Body of a lift-out tube rotor for 6,000 rpm; 2,000 a year. Datum: the hub's flange face on the axis, z up.

It rests on that face (64 mm across) round a 38.08 barrel. A cap clamps it at z 18; the cap's skirt, 64 inside and 70 outside, reaches down to z 13.5. Three M4 screws pass on radius 26, at 90°, 210° and 330°.

Twelve 15 ml tubes (16.9 x 120, caps 22 x 11) stand every 30° from −10°, leaning inward 32°, tips at radius 110, z −56. Under each goes a seat that needs a hole stepped 17.5, 12 and 8, with 118° points and shoulders 12, 5.5 and 0.8 above the tip. Each tube pulls outward with 820 N.

Room: radius 121, z −79 to 65. A motor cover rises inside, radius 57 at z −72 and 42 at −46.

Bare hands lift it out: at most 2.2 kg. Autoclave 121 °C, ethanol.

Low mass, autoclaving and ethanol point to polypropylene: this body weighs about 1.7 kg. Peak stress at speed is estimated at 9 MPa, to be tested, against a yield near 30.

Between neighbouring holes stand about 12 mm of plastic at the mouths, but over 35 mm near the feet, too thick to mould soundly. So the body is turned from billet and annealed, and the holes are drilled in an indexing jig.

The outside slopes almost parallel to the tubes and leaves 3 to 5 mm outside each hole. The dished top is square to the holes, so each drill enters squarely, and a 1 mm lead-in guides the tube. A hollow underneath, radius 62 narrowing to 56, clears the motor cover.

The 38.0 bore is a press fit on the barrel. A 64.08 spigot stands in a channel 5 mm deep, where the cap's skirt grips it from outside; expansion tightens that joint. Fingers lift by a lip that overhangs a waist by 6 mm.

CAD program (FreeCAD, mm):

```python
"""Rotor body. The datum, the hub's flange face, lies at z 174 here."""

import FreeCAD as App
import Part
from FreeCAD import Vector
from math import radians, tan

PLACES, FIRST_PLACE, TUBE_ANGLE, BORE_D = 12, -10, 32, 17.5  # holes for 15 ml conical tubes
TIP_R, Z_TIP, BORE_L = 110, 118, 98
BORES = [App.Placement(Vector(0, 0, 0), App.Rotation(Vector(0, 0, 1), FIRST_PLACE + k * 360 / PLACES))
         * App.Placement(Vector(TIP_R, 0, Z_TIP), App.Rotation(Vector(0, 1, 0), -TUBE_ANGLE)) for k in range(PLACES)]
POINT = tan(radians(31))  # depth over radius of a drill's point
BORE_STEPS = ((BORE_D, 12), (12, 5.5), (8, 0.8))
ROTOR_TOP_R, Z_ROTOR_TOP, Z_WELL = 82, 211, 192
WAIST_R, Z_WAIST = 76, (208, 200.5, 198)  # fingers lift the rotor by the lip above it
ROTOR_R, Z_ROTOR, Z_SKIRT, HOLLOW_R, Z_WEB = 116, 112, 135, (62, 56), 174
HUB_D = 38
SPIGOT_D = 64
Z_CHANNEL = 187
PRESS = 0.08
HUB_SCREWS = [App.Rotation(Vector(0, 0, 1), angle).multVec(Vector(26, 0, 0)) for angle in (90, 210, 330)]
HUB_SCREW_HOLES = {"cap": 4.5, "rotor": 5}


def turned(*points):
    """A solid of revolution about z from (r, z) corners."""
    corners = [Vector(r, 0, z) for r, z in points]
    face = Part.Face(Part.makePolygon(corners + corners[:1]))
    return Part.makeSolid(face.revolve(Vector(0, 0, 0), Vector(0, 0, 1), 360))


def well_r(z):
    """Radius at height z of the cone in which the tube holes open."""
    mouth = BORES[0].multVec(Vector(0, 0, BORE_L))
    return mouth.x + (z - mouth.z) / tan(radians(TUBE_ANGLE))


def rotor_profile():
    """From the hub's bore over the top, down the outside and up the hollow."""
    channel_r = (SPIGOT_D + PRESS) / 2
    return [(HUB_D / 2, Z_WELL), (channel_r, Z_WELL), (channel_r, Z_CHANNEL), (well_r(Z_WELL), Z_CHANNEL),
            (well_r(Z_WELL), Z_WELL), (well_r(Z_ROTOR_TOP), Z_ROTOR_TOP), (ROTOR_TOP_R, Z_ROTOR_TOP), *zip((ROTOR_TOP_R, WAIST_R, WAIST_R), Z_WAIST),
            (ROTOR_R, Z_SKIRT), (ROTOR_R, Z_ROTOR + 4), (ROTOR_R - 4, Z_ROTOR), (HOLLOW_R[0], Z_ROTOR), (HOLLOW_R[1], Z_WEB), (HUB_D / 2, Z_WEB)]


def bore_profile(top):
    """A tube hole's corners from its top to its point."""
    corners, z = [], top
    for (d, shoulder), (inner, _) in zip(BORE_STEPS, [*BORE_STEPS[1:], (0, 0)]):
        corners += [(d / 2, z), (d / 2, shoulder)]
        z = shoulder - (d - inner) / 2 * POINT
    return [*corners, (0, z)]


rotor = turned(*rotor_profile())

# holes for 15 ml conical tubes, flared at the mouth
bore = turned((0, BORE_L + 1), (BORE_D / 2 + 2, BORE_L + 1), *bore_profile(BORE_L - 1))
holes = [bore.transformed(place.toMatrix()) for place in BORES]
holes += [Part.makeCylinder(HUB_SCREW_HOLES["rotor"] / 2, Z_WELL - Z_WEB, screw + Vector(0, 0, Z_WEB)) for screw in HUB_SCREWS]
for hole in holes:
    rotor = rotor.cut(hole)

result = rotor.removeSplitter()
Part.show(result)
```
